- Lower shell of a drone's nose bay, under the avionics. 3,000 a year.
- Datum: centre of the front crossbeam's outer face, which leans 12 degrees, top aft. Up that face, four shelf screws pass at y ±40 and ±85, height 15; three points at y 0 and ±135, height -22, are free for holding the tray.
- A cover closes it on a level seam 50 mm above the datum, with four screws: 190 mm ahead at y ±28, and 67 mm ahead at y ±186.
- Two level circuit boards rest 58 mm below the datum, centred 53 mm ahead at y ±89.5, each on four screws: 28 and 78 mm ahead, at y ±68.5 and ±90.5.
- A radar and a camera hang below, 105 and 49 mm ahead along the sloping floor, with screws at y ±22.
- Cables enter from both arms, both side beams, the load cells, the radar and the camera.
- The bay is hosed down and must not hold water. Its modules are sealed and its boards lacquered.

A tub with many fixings is moulding work. I choose PC-ABS with a 2.5 mm wall, tough enough for knocks in the field.

The mould opens upward. The side walls lean out by 21, 11 and 1.5 degrees from bow to rear, and the rear wall follows the crossbeam's 12 degrees, so the shape has its draft already.

Eight posts rise from the floor to the boards, 5.7 mm across with cored screw holes. The cover's four screw bosses grow out of the sloping walls up to the seam.

The floor runs parallel to the frame, so water flows aft. Two 4 mm drains sit there, at the lowest edge. I don't try to seal the tray against that many cables.

Most of its 23 drilled holes lie in sloping or upright faces. Moulding them would take slides on several sides, so one jig drills all of them. Three countersunk rivet nuts in the rear wall take screws driven from inside the crossbeam.

The part in build123d (millimetres):

```python
"""Nose tray, in the drone's level axes: the nose points to -x, z is up, and the brief's datum lies at x -338.4, y 0, z 629.9."""

import math
from functools import cache
from build123d import *

CUT, KEEP = Mode.SUBTRACT, Mode.INTERSECT
HERE = Location()
SIDE = Location(Plane.XZ)  # sketch in x and z, depth toward -y
BOTH = (-1, 1)


def sin(a):
    return math.sin(math.radians(a))


def cos(a):
    return math.cos(math.radians(a))


def tan(a):
    return math.tan(math.radians(a))


def spot(place, *p):
    return (place * Pos(*p)).position


def way(place, *v):
    return spot(place, *v) - place.position


def hole(at, along, d, depth, **more):
    return {"at": list(at), "along": list(along), "d": d, "depth": depth, **more}


def nut_seat(at, along):
    return hole(at, along, RIVET_NUT_BODY, 6, countersink=RIVET_NUT_HEAD)


RIVET_NUT_BODY = 6
RIVET_NUT_HEAD = 8
FRAME_Z, SLOPE = 558, 12
FRAME = Pos(0, 0, FRAME_Z) * Rot(0, SLOPE, 0)
BEAM_END = 346
SHELF_SCREWS = [(y, 15) for y in (-85, -40, 40, 85)]  # on the crossbeams' outer faces
TRAY_SCREWS = [(y, -22) for y in (-135, 0, 135)]
FOLD_X, FOLD_Y, FOLD_LEAN = 296, 262, 7
CABLE_X = 70
SHELL_WALL = 2.5
SHELL_R = 6
NOSE_SEAM, NOSE_FLOOR = 680, -102
NOSE = Pos(0, 0, NOSE_SEAM)
NOSE_RIM = [(-559, 0), (-480, 118), (-392, 213), (-170, 213)]
NOSE_SCREWS = [(-528, s * 28) for s in BOTH] + [(-405, s * 186) for s in BOTH]
TAIL = FRAME * Pos(BEAM_END, 0, 47) * Rot(0, 1.5, 0)
TAIL_FLOOR = [(460, 380), (338, 368)]
GROMMET_HOLE, LEAD_HOLE, BEAM_PORT_Y = 16, 10, 197.5
FEEDER_Z = {-1: 0, 1: -21}
TRUNK_Z = {-1: 21, 1: 0}
CELL_PORTS, CELL_PORT_Z = (-130, -50, 130), -58
SENSOR_SCREW_Y = 22
FRONT_BRACKET = FRAME * Pos(-451, 0, NOSE_FLOOR)
CAMERA_BRACKET = FRAME * Pos(-395, 0, NOSE_FLOOR)
TAIL_PITCH = math.degrees(math.atan2(TAIL_FLOOR[0][1] - TAIL_FLOOR[1][1], TAIL_FLOOR[0][0] - TAIL_FLOOR[1][0]))
REAR_BRACKET = Pos(TAIL_FLOOR[1][0], 0, TAIL_FLOOR[1][1]) * Rot(0, -TAIL_PITCH, 0) * Pos(79, 0, 0)
DRAINS, DRAIN_Y = {-1: FRAME * Pos(-BEAM_END - 9, 0, NOSE_FLOOR), 1: REAR_BRACKET * Pos(-94, 0, 0)}, 45  # at the trays' lowest edges
SENSORS = {  # the bracket's place, its cheek below the bend, the sensor's place in it, the lead's hole
    "front": (FRONT_BRACKET, [(35, -8), (14, -53, 3), (3, -53, 3), (1, -33, 2), (-35, -33, 2), (-35, -8)], Pos(-23, 0, -20), 6),
    "camera": (CAMERA_BRACKET, [(17, -8), (32, -51, 3), (-18, -62, 3), (-17, -8)], Pos(4, 0, -48) * Rot(0, 90 - SLOPE, 0), 0),
    "rear": (REAR_BRACKET, [(37, -8), (45, -59, 3), (6, -59, 6), (-4, -22, 4), (-37, -12, 2), (-37, -8)], Pos(26, 0, -40) * Rot(0, -8, 0) * Rot(0, 0, 180), -14)}
FRONT_BOARD_AT = (-391, 89.5, 572)
FRONT_BOARD_HOLES = [(x, y) for x in (-25, 25) for y in (-21, 1)]
FRONT_BOARDS = [Pos(FRONT_BOARD_AT[0], s * FRONT_BOARD_AT[1], FRONT_BOARD_AT[2]) * Rot(0, 0, 90 - 90 * s) for s in BOTH]


def sketch(points):
    """A face through the corners; a third number rounds that corner."""
    face = Face(Wire.make_polygon([p[:2] for p in points]))
    for x, y, r in (p for p in points if len(p) > 2 and p[2]):
        face = face.fillet_2d(r, [face.vertices().sort_by_distance((x, y, 0))[0]])
    return face


def grown(points, by):
    """The same outline, moved outward."""
    pts = [Vector(*p[:2]) for p in points]
    hand = math.copysign(1, sum(a.cross(b).Z for a, b in zip(pts, pts[1:] + pts[:1])))
    out = []
    for p, a, b, c in zip(points, pts[-1:] + pts, pts, pts[1:] + pts[:1]):
        u, v = (b - a).normalized(), (c - b).normalized()
        q = b + (u + v).cross(Vector(0, 0, hand)) * (by / (1 + u.dot(v)))
        r = max(p[2] + by * math.copysign(1, hand * u.cross(v).Z), 0.8) if len(p) > 2 and p[2] else 0
        out.append((q.X, q.Y, r))
    return out


def prism(points, z0, z1, draft=0, on=HERE):
    """The outline at z0, drawn to z1 and narrowing by the draft."""
    solid = Solid.extrude(Pos(0, 0, z0) * sketch(points), (0, 0, z1 - z0))
    if draft:
        sides = [f for f in solid.faces() if abs(f.normal_at().Z) < 1e-6]
        solid = solid.draft(sides, Plane((0, 0, z0), z_dir=(0, 0, z1 - z0)), draft)
    return on * solid


def bosses(places, d, z0, z1, draft=0, on=HERE, mode=Mode.ADD):
    """Round bosses, or cored holes, d across at z0 and narrowing toward z1."""
    h, planes = abs(z1 - z0), [Plane((x, y, z0), z_dir=(0, 0, z1 - z0)) for x, y in places]
    add([on * (Solid.make_cone(d / 2, d / 2 - h * tan(draft), h, p) if draft else Solid.make_cylinder(d / 2, h, p)) for p in planes], mode=mode)


def boss(d, z0, z1, draft=0, on=HERE, mode=Mode.ADD):
    bosses([(0, 0)], d, z0, z1, draft, on, mode)


def drill(holes):
    """Holes, each to its own depth; threads are plain, at their major diameter."""
    for h in holes:
        on = Location(Plane(h["at"], z_dir=h["along"]))
        boss(h.get("ream", h["d"]), -1, h["depth"], on=on, mode=CUT)
        if "tap" in h:
            boss(h["tap"], -1, h["tap_depth"], on=on, mode=CUT)
        if "countersink" in h:
            boss(h["countersink"], 0, h["d"] / 2, 45, on, CUT)


def walls(plan, z, leans, on=HERE):
    """Facets through the edges of a half plan at height z; a positive lean tips the facet's face upward."""
    heights = z if isinstance(z, tuple) else [z] * len(leans)
    facets = []
    for a, b, height, lean in zip(plan, plan[1:], heights, leans):
        n = Vector(a[1] - b[1], b[0] - a[0]).normalized() * cos(lean)
        facets.append((spot(on, *a, height), way(on, n.X, n.Y, sin(lean))))
    return facets


def facet(place, at, out):
    return spot(place, *at), way(place, *out)


def faceted(facets, r, inset=0, symmetric=True, notch=None):
    """The body behind all facets and their mirror images, with edges of radius r; with an inset, the room in a wall that thick."""
    solid = Solid.make_box(1400, 700, 1000, Plane((-700, -350, 0)))
    for at, out in facets:
        for s in BOTH if symmetric and abs(out.Y) > 1e-6 else (1,):
            solid = solid.split(Plane((at.X, s * at.Y, at.Z), z_dir=(out.X, s * out.Y, out.Z)).offset(-r), Keep.BOTTOM)
    if notch:
        solid -= prism(grown(notch, r), -350, 350, on=SIDE)
    return solid.solid().offset_3d([], r - inset, kind=Kind.ARC)


def corner(e, s):
    """A hinge block's place; e is -1 at the nose, s is -1 on the left."""
    return FRAME * Pos(e * FOLD_X, s * FOLD_Y, 0) * Rot(0, 90 - 90 * e - SLOPE - FOLD_LEAN, 0)


def grommet_place(e, s):
    """Where an arm's harness passes the tray's side wall, z outward."""
    p, seam = spot(corner(e, s), CABLE_X, 0, 0), NOSE if e < 0 else TAIL
    q = spot(seam.inverse(), *p)
    return seam * Pos(q.X, s * (NOSE_RIM[-1][1] + q.Z * tan(1.5)), q.Z) * Rot(-s * 91.5, 0, 0)


def tray_holes(e):
    def in_wall(y, z, d):
        return hole(spot(FRAME, e * BEAM_END, y, z), way(FRAME, e, 0, 0), d, SHELL_WALL + 0.3 * d + 0.5)

    holes = [in_wall(y, z, 4.5) for y, z in SHELF_SCREWS] + [nut_seat(spot(FRAME, e * BEAM_END, y, z), way(FRAME, e, 0, 0)) for y, z in TRAY_SCREWS]
    holes += [hole(spot(DRAINS[e], 0, s * DRAIN_Y, 0), way(DRAINS[e], 0, 0, 1), 4, 6) for s in BOTH]
    holes += [in_wall(s * BEAM_PORT_Y, FEEDER_Z[e], GROMMET_HOLE) for s in BOTH] + [in_wall(s * BEAM_PORT_Y, TRUNK_Z[e], LEAD_HOLE) for s in {-1, e}]
    holes += [in_wall(y, CELL_PORT_Z, LEAD_HOLE) for y in CELL_PORTS if e < 0]
    holes += [hole(grommet_place(e, s).position, way(grommet_place(e, s), 0, 0, -1), GROMMET_HOLE, 8) for s in BOTH]
    for name in ("front", "camera") if e < 0 else ("rear",):
        place, _, _, lead = SENSORS[name]
        holes += [hole(spot(place, x, y, 0), way(place, 0, 0, 1), d, 6) for x, y, d in ((0, -SENSOR_SCREW_Y, 4.5), (0, SENSOR_SCREW_Y, 4.5), (lead, 0, LEAD_HOLE))]
    back = HERE if e < 0 else TAIL.inverse()
    return [{**h, "at": list(spot(back, *h["at"])), "along": list(way(back, *h["along"]))} for h in holes]


NOSE_TRAY_WALLS = walls(NOSE_RIM, NOSE_SEAM, (-21, -11, -1.5))


@cache
def nose_tray_body(inset):
    facets = NOSE_TRAY_WALLS + [
        facet(FRAME, (0, 0, NOSE_FLOOR), (0, 0, -1)), facet(FRAME, (0, 150, NOSE_FLOOR), (0, 3, -4)), facet(FRAME, (-BEAM_END, 0, 0), (1, 0, 0)), facet(NOSE, (0, 0, 30), (0, 0, 1))]
    return faceted(facets, SHELL_R, inset)


def cover_bosses(places, body, seam):
    """Screw bosses that grow from a tray's sloping wall up to the seam."""
    for x, y in places:
        down = Plane((x, y, 0), z_dir=(0, 0, -1))
        add(seam * Solid.make_cone(3.6, 4.6, 110, down) & body(1))
        add(seam * Solid.make_cone(1.5, 0.5, 110, down) & body(SHELL_WALL + 0.2), mode=CUT)


moulded = False

posts = [tuple(spot(board, x, y, 0))[:2] for board in FRONT_BOARDS for x, y in FRONT_BOARD_HOLES]
with BuildPart() as tray:
    bosses(posts, 5.7, FRONT_BOARD_AT[2], 520, -0.55)
    bosses(posts, 2.4, FRONT_BOARD_AT[2], FRONT_BOARD_AT[2] - 13, 0.55, mode=CUT)
    add(nose_tray_body(1), mode=KEEP)
    add(nose_tray_body(0) - nose_tray_body(SHELL_WALL))
    split(bisect_by=Plane(NOSE), keep=Keep.BOTTOM)
    cover_bosses(NOSE_SCREWS, nose_tray_body, NOSE)
    if not moulded:
        drill(tray_holes(-1))

result = tray.part
```
